Where the 22 mm rod of an electric cylinder leaves the body, this part holds its guide bush and its wiper. Depths count inward from the front plate's face. The aluminium plate has a 28 H6 bore to a floor at 15 mm, with a 23 mm hole beyond, and a 29.6 mm recess 3.5 mm deep at its mouth.

The bush is 25 mm outside and 12 long, and goes in from the rear. The wiper is 26 mm outside and 2.5 thick; its lip needs a mouth of 24 mm. The part may stand 3 mm proud of the face. A weight hung on the extended rod by mistake loads the bush sideways with 810 N. The air is dry and dusty, and the front stays in view. 1,000 are needed a year.

The bush must sit true to the plate's bore, so the seat, bush bore and wiper groove are turned in one chucking. Stainless 303 cuts freely and needs no coating on the exposed front.

The seat is 28.06 mm, a press fit in the 28 mm bore, and the rear end stops on the floor at 15 mm. The wall round the bush is then 1.5 mm, backed by the plate, which takes the 810 N. The bush fills the rear 12 mm. A 1 mm rib with a 23 mm hole parts it from the wiper groove and clears the rod by 0.5 mm all round.

A 1 mm lip in front keeps the wiper in its groove. The head is 29 mm across, so it enters the recess with 0.3 mm round it. It stands 1.5 mm proud, with its rim rounded to R1.

CAD program (CadQuery, mm):

```python
"""Front collar. z = 0 is the plate's front face, and z points into the plate."""

import cadquery as cq

EDGE = 0.4  # edge break
COLLAR_D = 29
COLLAR_OUT = 1.5
COLLAR_R = 1
COLLAR_HEAD = 3
COLLAR_SEAT_D, COLLAR_DEPTH, COLLAR_PRESS = 28, 15, 0.06
COLLAR_MOUTH_D, COLLAR_LIP = 24, 1
ROD_WAY_D = 23
WIPER_D = 26
WIPER_T = 2.5
BUSH_D = 25
BUSH_L = 12


def half_section(*corners):
    """Half the section of a round piece, from corners (diameter, z)."""
    return cq.Workplane("XZ").polyline([(d / 2, z) for d, z in corners]).close()


groove = -COLLAR_OUT + COLLAR_LIP
seat_d, bush_z = COLLAR_SEAT_D + COLLAR_PRESS, COLLAR_DEPTH - BUSH_L
collar = half_section(
    (COLLAR_MOUTH_D, -COLLAR_OUT), (COLLAR_D, -COLLAR_OUT), (COLLAR_D, COLLAR_HEAD), (seat_d, COLLAR_HEAD), (seat_d, COLLAR_DEPTH),
    (BUSH_D, COLLAR_DEPTH), (BUSH_D, bush_z), (ROD_WAY_D, bush_z), (ROD_WAY_D, groove + WIPER_T),
    (WIPER_D, groove + WIPER_T), (WIPER_D, groove), (COLLAR_MOUTH_D, groove),
).revolve(360, (0, 0, 0), (0, 1, 0))
collar = collar.faces(">Z").edges().chamfer(EDGE)
collar = collar.faces("<Z").edges(cq.selectors.RadiusNthSelector(-1)).fillet(COLLAR_R)

result = collar
```
